We need a lower support for the post that a pile driver's boom column turns on. Datum: the post's axis, and the underside of the 12 mm plate that the post passes through.

- The post is 90 mm in diameter and ends 82 mm below the datum.
- The tub's side plates have their inner faces 366 mm either side of the axis.
- A 10 mm frame bar lies directly under the plate on each side, from 250 mm outward. Between the bars the plate's underside is free.
- Drive chains run 88 mm below the datum near the sides.

The boom tips the post fore and aft with up to 21.3 kNm. The plate above takes one half of that couple and this part the other. Mud and water get in. 40 a year.

The deeper this part grips the post, the smaller the couple, but the chains limit the depth. I use a channel that opens upward, 200 mm wide and 74 mm high, folded from 10 mm S355 plate. Its base is then 75 mm below the upper plate, middle to middle, and the couple is 21.3 / 0.075 = 284 kN.

If the channel took that as a simple beam over its 732 mm, the moment would be 52 kNm. Across its width the section has about 155,000 mm³ at the post's hole, so the stress is about 335 MPa at peak, just under the 355 MPa yield. Welded ends lower it.

The flanges reach the plate between the frame bars and close a box with it. From 249 mm outward they are cut 10 mm lower to pass under the bars. The hole is 90.4 mm, and the post stands 8 mm out below it, which leaves room for a fillet weld.

The post fills its hole and the tub's sides close the channel's ends, so without a drain mud and water would stay in it and rust it. The stress leaves little steel to spare: the loss of 1 mm of thickness would take the 335 MPa to about 370, past yield. So the base has two 20 mm drain holes on the middle of its width, 150 mm either side of the post's axis. There they hardly weaken the section, as the fore-and-aft load bends it least at mid-width.

The model, in build123d:

```python
"""Post beam.

x runs across the tub, y along it, and z up from the underside of the channel's base, 74 mm below the datum.
TOP_Z, FRAME_Z and BEAM_Z are heights above the ground.
"""

from build123d import *

LOW = (Align.CENTER, Align.CENTER, Align.MIN)
SLOT_PLAY = 0.4  # of the post in its hole
TUB_HALF = 374
SIDE_T = 8
FRAME_T = 10
TUB_IN = TUB_HALF - SIDE_T
TOP_Z = 524
FRAME_Z = TOP_Z - FRAME_T
BAY_HALF = 250
BEAM_WIDE, BEAM_T, BEAM_Z = 200, 10, 450  # channel under the 12 mm plate
POST_D = 90


def both_sides(half):
    return half + [(-x, y) for x, y in reversed(half)]


def disc(d, z0, z1, mode=Mode.ADD):
    with Locations((0, 0, z0)):
        Cylinder(d / 2, z1 - z0, align=LOW, mode=mode)


def block(x0, x1, y0, y1, z0, z1, mode=Mode.ADD):
    with Locations(((x0 + x1) / 2, (y0 + y1) / 2, (z0 + z1) / 2)):
        Box(abs(x1 - x0), abs(y1 - y0), abs(z1 - z0), mode=mode)


def bent(line, t, r=None):
    """Section of a strip from the press brake: its metal lies to the left of the line, and its inside radius is r, or 2 t."""
    r = r or 2 * t
    pts = [Vector(*p) for p in line]
    ways = [(b - a).normalized() for a, b in zip(pts, pts[1:])]
    lefts = [Vector(-w.Y, w.X) for w in ways]
    other = [p + (m + n) * (t / (1 + m.dot(n))) for p, m, n in zip(pts, lefts[:1] + lefts, lefts + lefts[-1:])]
    face = Face(Wire.make_polygon(pts + other[::-1]))
    for p, q, a, b in zip(pts[1:], other[1:], ways, ways[1:]):
        for corner, radius in zip((p, q), (r + t, r) if a.cross(b).Z > 0 else (r, r + t)):
            face = face.fillet_2d(radius, [face.vertices().sort_by_distance(corner)[0]])
    return face


with BuildPart() as beam:
    with BuildSketch(Plane.YZ):
        add(bent(both_sides([(-BEAM_WIDE / 2, TOP_Z - BEAM_Z), (-BEAM_WIDE / 2, 0)]), BEAM_T))
    extrude(amount=TUB_IN, both=True)
    for s in (1, -1):
        block(s * (BAY_HALF - 1), s * TUB_HALF, -BEAM_WIDE, BEAM_WIDE, FRAME_Z - BEAM_Z, TOP_Z, Mode.SUBTRACT)
    disc(POST_D + SLOT_PLAY, 0, BEAM_T, Mode.SUBTRACT)
    with Locations((-150, 0), (150, 0)):
        disc(20, 0, BEAM_T, Mode.SUBTRACT)  # drains

result = beam.part
```
